Two of these sit in each robot's shoulder fork, one on each cheek; that makes 800 a year. They stop the upper arm if it overruns at full speed, and are replaced afterwards.

Datum: the shoulder axis, x forward, y up. The arm carries a 16 mm round lug on each side for each direction, on a 68.5 mm radius. At the ends of travel the lugs stand at −54° (moving clockwise) and 219° (anticlockwise). Contact must come 0.8° later. Each plate then takes 21 J at one end, and the castings touch 5.7° past the limit. The drive's own peak, 157 N m shared by both plates, must do no damage.

The arm's hub turns inside a 55.5 mm radius. Between cheek and arm there are 8 mm, of which the lugs bridge 6.5. The fork's floor lies at y = −74.5. The cheek has 6.6 mm holes at (−9, −66) and (10.5, −66), reached only from outside.

The plate must give way at a steady force, well above 157 / (2 × 0.0685) = 1.15 kN, and within 4.9° of travel, which is 5.9 mm at the lugs.

So each end is an 18 mm round with a 12.5 mm hole. That leaves an arch 2.75 mm thick, which folds when the lug hits it. I estimate that it takes its 21 J in 5.2 mm, at 4.6 kN at most, to be tested. Mild steel S235 folds without cracking; a harder steel might snap.

The ends are centred at (24.5, −64.0) and (−40.2, −55.5), one lug contact past each limit. The inner edge follows a 59.5 mm radius, 4 mm clear of the hub.

6 mm sheet leaves 2 mm to the arm, and is thick enough to be tapped M6 for screws from outside. It is laser cut, drilled and tapped in a jig, and painted.

The model, in FreeCAD:

```python
"""J2 stop plate."""

import math
import FreeCAD as App
import Part
from FreeCAD import Vector

LIMITS = (-100, 135)
OVERRUN = 0.8  # degrees from a limit to its stop on J1 to J3


def polar(radius, angle):
    return radius * math.cos(math.radians(angle)), radius * math.sin(math.radians(angle))


STOP_M = 6
STOP_SHEET = 6
STOP_END = 18
LUG_D = 16

HOLE = 12.5  # in each end
HOLLOW = 59.5  # radius of the edge toward the barrel
BACK = (-14, -53, 20)  # the round of the other edge
SCREWS = [(-9, -66), (10.5, -66)]
J2_LUGS = (68.5, 81, 119)  # radius and angles about J2, from the arm's front


def on_round(c, angle):
    """The point at this angle on a round (x, y, radius)."""
    x, y = polar(c[2], angle)
    return Vector(c[0] + x, c[1] + y, 0)


def arc(c, start, end):
    """The arc of a round between two angles."""
    return Part.Arc(on_round(c, start), on_round(c, (start + end) / 2), on_round(c, end)).toShape()


def tangent(a, b):
    """The angle at which the line under the rounds a and b touches them."""
    way = math.atan2(b[1] - a[1], b[0] - a[0])
    return math.degrees(way - math.acos((a[2] - b[2]) / math.dist(a[:2], b[:2])))


def stop_end(radius, lug, limit):
    """The angle of a stop plate's end, which a lug at this angle meets just past the limit."""
    return lug - limit - math.copysign(OVERRUN + 2 * math.degrees(math.asin((STOP_END + LUG_D) / 4 / radius)), limit)


def outline():
    """The taut line round the ends and the back, hollow toward the barrel."""
    rear_round, front_round = (*rear, STOP_END / 2), (*front, STOP_END / 2)
    to_back, to_front = tangent(rear_round, BACK), tangent(BACK, front_round)
    return Part.Wire([
        arc(rear_round, rear_angle - 180, to_back + 360),
        Part.LineSegment(on_round(rear_round, to_back), on_round(BACK, to_back)).toShape(),
        arc(BACK, to_back, to_front),
        Part.LineSegment(on_round(BACK, to_front), on_round(front_round, to_front)).toShape(),
        arc(front_round, to_front, front_angle + 180),
        arc((0, 0, HOLLOW), front_angle, rear_angle - 360),
    ])


def drill(d, points):
    """Cutters for through holes at these points."""
    return [Part.makeCylinder(d / 2, STOP_SHEET + 2, Vector(x, y, -1)) for x, y in points]


front_angle, rear_angle = [stop_end(J2_LUGS[0], lug, limit) for lug, limit in zip(J2_LUGS[1:], LIMITS[::-1])]
front, rear = polar(J2_LUGS[0], front_angle), polar(J2_LUGS[0], rear_angle)

plate = Part.Face(outline()).extrude(Vector(0, 0, STOP_SHEET))
result = plate.cut(drill(HOLE, (front, rear)) + drill(STOP_M, SCREWS))
Part.show(result)
```
